Each cylinder we ship needs its order code on the outside, where a fitter can read it with the unit bolted in. The place is a flat side panel of anodised aluminium, 49.5 mm long. Measured from the panel's middle line, switch grooves run the full length and leave a clean band from −10.5 to +10.5 mm. The label must not cover a groove's mouth, since switches are pushed in there.

Corner lobes stand 2 mm above the panel on both sides, so the surface itself is not rubbed much. Expect oily hands, greasy air and −10 to 60 °C. We need 3,000 a year.

PET film with its own adhesive withstands oil and the temperature range, and a steel-rule die cuts it in one stroke.

I make it 21.4 × 8 mm. That holds one line of code and uses less than half of the 21 mm band, so it can sit to one side of the middle and still clear the groove. At 0.1 mm thick it lies far below the 2 mm lobes, which protect it from knocks. The corners have a 0.6 mm radius, because a sharp corner is the first place a film lifts.

The part in FreeCAD (millimetres):

```python
"""Label."""

import FreeCAD as App
import Part
from FreeCAD import Vector

LABEL = (21.4, 8, 0.1)
LABEL_R = 0.6

label = Part.makeBox(LABEL[0], LABEL[1], LABEL[2], Vector(-LABEL[0] / 2, -LABEL[1] / 2, 0))
corners = [e for e in label.Edges if e.BoundBox.ZLength > LABEL[2] / 2]
label = label.makeFillet(LABEL_R, corners)

result = label
Part.show(result)
```
